- Job: close the back of a drone's electronics bay and hold the battery socket, which is also the main switch.
- Socket body 30 x 14 mm, centred 24 mm above the floor. Its flange sits inside the bay, with M3 threads 20 mm either side of the centre.
- The operator pushes and pulls the plug many times a day; allow 80 N. The contacts carry 65 A steadily and 220 A for seconds, and get warm.
- Floor and roof plates are 50 mm apart, 2.5 and 3 mm thick. Each has two 16.2 x 2.2 mm slots, centred at ±30 mm.
- Foam seals at both ends need a wall 173 mm long.
- Wet, dusty, sprayed with chemicals. 500 a year.

Plugging in is what loads this panel, right beside warm contacts. Plastic sheet would bend some thirty times as far at the same thickness and soften with heat, so I use 2 mm 5052 aluminium, laser-cut, tumbled and anodised.

As a check, take only the 76 mm strip that spans the tabs. 80 N in the middle of a 50 mm span gives 1 N m. Less the socket opening and two screw holes, 38.6 mm of width remains, and the stress is about 39 MPa, far below what the sheet yields at.

The opening is 30.6 x 14.6 mm, which clears the socket by 0.3 mm all round, with 3.4 mm screw holes at ±20 mm. Four tabs, 16 mm wide and 2.5 mm long, locate the panel in both plates. The plates hold it captive once the bay is shut.

The part in FreeCAD (millimetres):

```python
"""Rear panel."""

import FreeCAD as App
import Part
from FreeCAD import Vector

CLEAR = {3: 3.4, 4: 4.5, 5: 5.5, 6: 6.6}
PLATE_T = 2.5
BODY_GAP = 50
PANEL_T = 2
PANEL_HALF = 86.5
TAB_W = 16
TAB_AT = 30
INLET = (30, 14)
INLET_Z = 24
INLET_SCREWS = 40


def holes(d, places):
    return [Part.makeCylinder(d / 2, PANEL_T, Vector(x, y, 0)) for x, y in places]


def panel_outline():
    body = Part.makeBox(2 * PANEL_HALF, BODY_GAP, PANEL_T, Vector(-PANEL_HALF, 0, 0))
    tabs = [
        Part.makeBox(
            TAB_W,
            BODY_GAP + 2 * PLATE_T,
            PANEL_T,
            Vector(side * TAB_AT - TAB_W / 2, -PLATE_T, 0),
        )
        for side in (-1, 1)
    ]
    return body.fuse(tabs).removeSplitter()


def make_rear_panel():
    panel = panel_outline()
    width, height = INLET[0] + 0.6, INLET[1] + 0.6
    inlet = Part.makeBox(
        width, height, PANEL_T, Vector(-width / 2, INLET_Z - height / 2, 0)
    )
    corners = [e for e in inlet.Edges if e.BoundBox.ZLength > PANEL_T / 2]
    inlet = inlet.makeFillet(2, corners)
    screws = holes(CLEAR[3], [(side * INLET_SCREWS / 2, INLET_Z) for side in (-1, 1)])
    return panel.cut([inlet] + screws)


result = make_rear_panel()
Part.show(result)
```
